Output member of a wing servo: it takes torque from the last pinion to the user's arm and turns the position sensor. Heights in mm from the lower bearing's underside; 6,000 a year.

- Bearings: 3x7x2 at 0; 6x10x2.5 at 10.6. The cover above the upper one has a Ø5.3 hole up to 14.
- Pinion: 10 teeth, module 0.3, 20°, shift +0.5, centres 6.89, 7.2 to 10.3. Step 3.5:1. Its Ø8.1 wheel lies just below 7.2.
- Room wall 5.7 from the axis; ceiling at 10.6.
- Stops: pocket 2.1 to 3.4 high, radius 5.7. Its flanks, beyond radius 3.5, lie 1 mm off the axis, to stop rotation at ±70°.
- Sensor: hollow D, Ø2.52, flat 0.8 from axis, -3 to -0.6.
- Arm: 25-tooth Ø4.98 spline, 14.3 to 17.6, M2.5 screw.
- Load: 0.67 N m peak with 67 N on the arm; 0.76 N m against a stop.

Everything here shares one axis, so gear, shaft, spline and stop are one piece of 16MnCr5. It is turned from bar, the spline is rolled, rib and flat are milled, then it is hobbed, case-hardened and ground on the journals.

The step gives 35 teeth, 11.1 across, 0.15 from the wall. The face is 3 wide. 0.67 N m at 5.25 mm is 128 N, so about 430 MPa at the roots.

The stop is a rib 2 wide under the wheel, 5.08 long, ending 0.2 above the pocket's floor. Its 4.7 radius stays inside the tooth roots at 4.87, so the hob runs past it. A 3.7 stem backs it and clears the pinion's wheel.

Journals are 0.006 under the bearing bores, so the cover slides off. Through the spline, 4.5 at the root round the M2.5 thread, the torque gives 670/16.2 = 41 MPa in shear.

CAD program (build123d, mm):

```python
"""Output gear. Its z = 0 is the wheel's underside, 7.38 above the lower bearing's.

Stations such as DECK, LOWER_AT and SPLINE_TIP count from the case's bottom face, 19.6 below that bearing.
"""

import math
from build123d import *

BOTTOM_H = 7.3
MIDDLE_H = 15.7
DECK = BOTTOM_H + MIDDLE_H
LEAD_IN = 0.15
MODULE = 0.3
PRESSURE = 20
BACKLASH = 0.007
OUTPUT_TEETH = 35
OUTPUT_SHIFT = 0
WHEEL_W = {1: 0.7, 2: 0.6, 3: 0.8, 4: 1.8}
PINION_TIP_D = {8: 3.2, 9: 3.5, 10: 3.8}  # topped, to leave a land on the tips
END_PLAY = 0.03
WHEEL_GAP = 0.2
OUTPUT_W = 3
RECESS_DEPTH = 1
SHAFT_OF = {1: "A", 2: "B", 3: "A", 4: "B"}
BUSH_FLANGE_T = 0.15
SPLINE_TIP = 37.2
SPLINE_TEETH, SPLINE_D, SPLINE_ROOT_D, SPLINE_L, SPLINE_GAP, SPLINE_ANGLE, SPLINE_CHAMFER = 25, 4.98, 4.5, 3.3, 0.15, 60, 0.2
ARM_SCREW_D, ARM_SCREW_PITCH, ARM_TAP_DEPTH, ARM_DRILL_DEPTH = 2.5, 0.45, 4.5, 5.5
COLLAR_D, STEM_D, DRIVE_D, DRIVE_FLAT = 6.8, 3.7, 2.5, 0.8
SHAFT_PLAY = 0.1
RIB_W = 2
RIB_R = 4.7
RIB_FILLET = 2.1
RIB_FOOT_R = 0.5
RIB_GAP = 0.2
STOP_POCKET_DEPTH = 1.3
UPPER_BEARING, LOWER_BEARING = (6, 10, 2.5, 6.9), (3, 7, 2, 3.9)
SLIDE_FIT = 0.006
SHOULDER_H = 0.6
UPPER_AT, LOWER_AT = 30.2, 19.6
POT_T = 2.4
POT_TOP = LOWER_AT - SHOULDER_H
POT_AT = POT_TOP - POT_T
ON_FLOOR = (Align.CENTER, Align.CENTER, Align.MIN)


def involute(angle):
    return math.tan(angle) - angle


def polar(radius, angle, origin=(0, 0)):
    return origin[0] + radius * math.cos(angle), origin[1] + radius * math.sin(angle)


FLOOR = {"A": DECK - RECESS_DEPTH, "B": DECK}
GEAR_AT = {n: FLOOR[SHAFT_OF[n]] + BUSH_FLANGE_T + END_PLAY for n in (1, 2)}
GEAR_AT[3] = GEAR_AT[2] + WHEEL_W[2] + WHEEL_GAP
GEAR_AT[4] = GEAR_AT[3] + WHEEL_W[3] + WHEEL_GAP
OUTPUT_WHEEL_AT = GEAR_AT[4] + WHEEL_W[4] + WHEEL_GAP
DRIVE_END = POT_AT + SHAFT_PLAY - OUTPUT_WHEEL_AT
JOURNAL_END = LOWER_AT - SHAFT_PLAY - OUTPUT_WHEEL_AT
STEM_END = LOWER_AT + LOWER_BEARING[2] - OUTPUT_WHEEL_AT
RIB_END = DECK - STOP_POCKET_DEPTH + RIB_GAP - OUTPUT_WHEEL_AT
COLLAR_TOP = UPPER_AT - SHAFT_PLAY - OUTPUT_WHEEL_AT
JOURNAL_TOP = COLLAR_TOP + UPPER_BEARING[2]
SPLINE_END = SPLINE_TIP - OUTPUT_WHEEL_AT
SPLINE_START = SPLINE_END - SPLINE_L


def tip_radius(teeth, shift):
    return PINION_TIP_D[teeth] / 2 if teeth in PINION_TIP_D else MODULE * (teeth / 2 + 1 + shift)


def root_radius(teeth, shift):
    return MODULE * (teeth / 2 - 1.25 + shift)


def half_tooth(teeth, shift, radius):
    """Half the angle that a tooth spans at that radius."""
    alpha = math.radians(PRESSURE)
    base = MODULE * teeth / 2 * math.cos(alpha)
    return (math.pi / 2 + 2 * shift * math.tan(alpha) - BACKLASH / MODULE) / teeth + involute(alpha) - involute(math.acos(min(1, base / radius)))


def gear_outline(teeth, shift):
    """Involute spur teeth, the first one on +x."""
    root, tip = root_radius(teeth, shift), tip_radius(teeth, shift)
    foot = max(root, MODULE * teeth / 2 * math.cos(math.radians(PRESSURE)))
    radii = [foot + (tip - foot) * share for share in (0, 0.1, 0.3, 0.6, 1)]
    left, right = ([polar(r, side * half_tooth(teeth, shift, r)) for r in radii] for side in (1, -1))
    with BuildSketch(mode=Mode.PRIVATE) as tooth:
        with BuildLine():
            Spline(*right)
            ThreePointArc(right[-1], (tip, 0), left[-1])
            Spline(*left)
            Polyline(left[0], (0, 0), right[0])
        make_face()
    with BuildSketch(mode=Mode.PRIVATE) as outline:
        Circle(root)
        with PolarLocations(0, teeth):
            add(tooth.sketch)
    return outline.sketch


def drilled(places, diameter, drill, start, thread_end, drill_end):
    """Blind tapped holes: the thread at its major diameter, then the rest of the drilled hole and its 140 degree point."""
    point = drill_end + math.copysign(drill / 2 * math.tan(math.radians(20)), drill_end - start)
    turned(places, [(0, start), (diameter / 2, start), (diameter / 2, thread_end), (drill / 2, thread_end), (drill / 2, drill_end), (0, point)], Mode.SUBTRACT)


def turned(places, profile, mode=Mode.ADD):
    """Revolves a half section of (radius, height) points about an upright axis at each place."""
    for x, y in places:
        with BuildSketch(Plane(origin=(x, y, 0), x_dir=(1, 0, 0), z_dir=(0, -1, 0)), mode=Mode.PRIVATE) as section:
            Polygon(*profile, align=None)
        revolve(section.sketch, Axis((x, y, 0), (0, 0, 1)), mode=mode)


def cut(outline, start, end):
    """Cuts a flat outline from height start to height end."""
    extrude(Pos(0, 0, start) * outline, end - start, dir=(0, 0, 1), mode=Mode.SUBTRACT)


def output_profile():
    """Half section of the output gear's shaft, from the potentiometer's end to the spline's tip."""
    drive, lower, stem, collar, upper, spline = (d / 2 for d in (DRIVE_D, LOWER_BEARING[0] - SLIDE_FIT, STEM_D, COLLAR_D, UPPER_BEARING[0] - SLIDE_FIT, SPLINE_D))
    c = LEAD_IN
    return [(0, DRIVE_END), (drive - c, DRIVE_END), (drive, DRIVE_END + c), (drive, JOURNAL_END - c), (lower - c, JOURNAL_END - c), (lower, JOURNAL_END),
            (lower, STEM_END), (stem, STEM_END), (stem, 0), (collar, 0), (collar, COLLAR_TOP), (upper, COLLAR_TOP), (upper, JOURNAL_TOP - c), (upper - c, JOURNAL_TOP),
            (spline, JOURNAL_TOP), (spline, SPLINE_END - SPLINE_CHAMFER), (spline - SPLINE_CHAMFER, SPLINE_END), (0, SPLINE_END)]


def spline_grooves():
    root, reach = SPLINE_ROOT_D / 2, SPLINE_D - SPLINE_ROOT_D
    flare = reach * math.tan(math.radians(SPLINE_ANGLE / 2))
    with BuildSketch(mode=Mode.PRIVATE) as grooves:
        with PolarLocations(0, SPLINE_TEETH):
            Polygon((root, -SPLINE_GAP / 2), (root + reach, -SPLINE_GAP / 2 - flare), (root + reach, SPLINE_GAP / 2 + flare), (root, SPLINE_GAP / 2), align=None)
    return grooves.sketch


def stop_rib():
    """The rib and the stem that it stands on, rounded into the wheel's underside."""
    with BuildPart(mode=Mode.PRIVATE) as hub:
        Cylinder(2 * RIB_R, OUTPUT_W / 2, align=ON_FLOOR)
        with BuildSketch() as rib:
            Rectangle(RIB_R + RIB_W, RIB_W, align=(Align.MAX, Align.CENTER))
            Circle(STEM_D / 2)
            fillet(rib.vertices().filter_by(lambda corner: -STEM_D / 2 < corner.X < 0), RIB_FILLET)
        extrude(amount=RIB_END)
        fillet(hub.faces().filter_by(Plane.XY).sort_by(Axis.Z)[1].inner_wires()[0].edges(), RIB_FOOT_R)
        Cylinder(RIB_R, -2 * RIB_END, mode=Mode.INTERSECT)
    return hub.part


with BuildPart() as gear:
    turned([(0, 0)], output_profile())
    extrude(gear_outline(OUTPUT_TEETH, OUTPUT_SHIFT), OUTPUT_W)
    cut(spline_grooves(), SPLINE_START, SPLINE_END)
    add(stop_rib())
    # The flat turns the potentiometer
    with Locations((DRIVE_FLAT, 0, DRIVE_END)):
        Box(DRIVE_D, DRIVE_D, POT_T, align=(Align.MIN, Align.CENTER, Align.MIN), mode=Mode.SUBTRACT)
    drilled([(0, 0)], ARM_SCREW_D, ARM_SCREW_D - ARM_SCREW_PITCH, SPLINE_END, SPLINE_END - ARM_TAP_DEPTH, SPLINE_END - ARM_DRILL_DEPTH)

result = gear.part
```
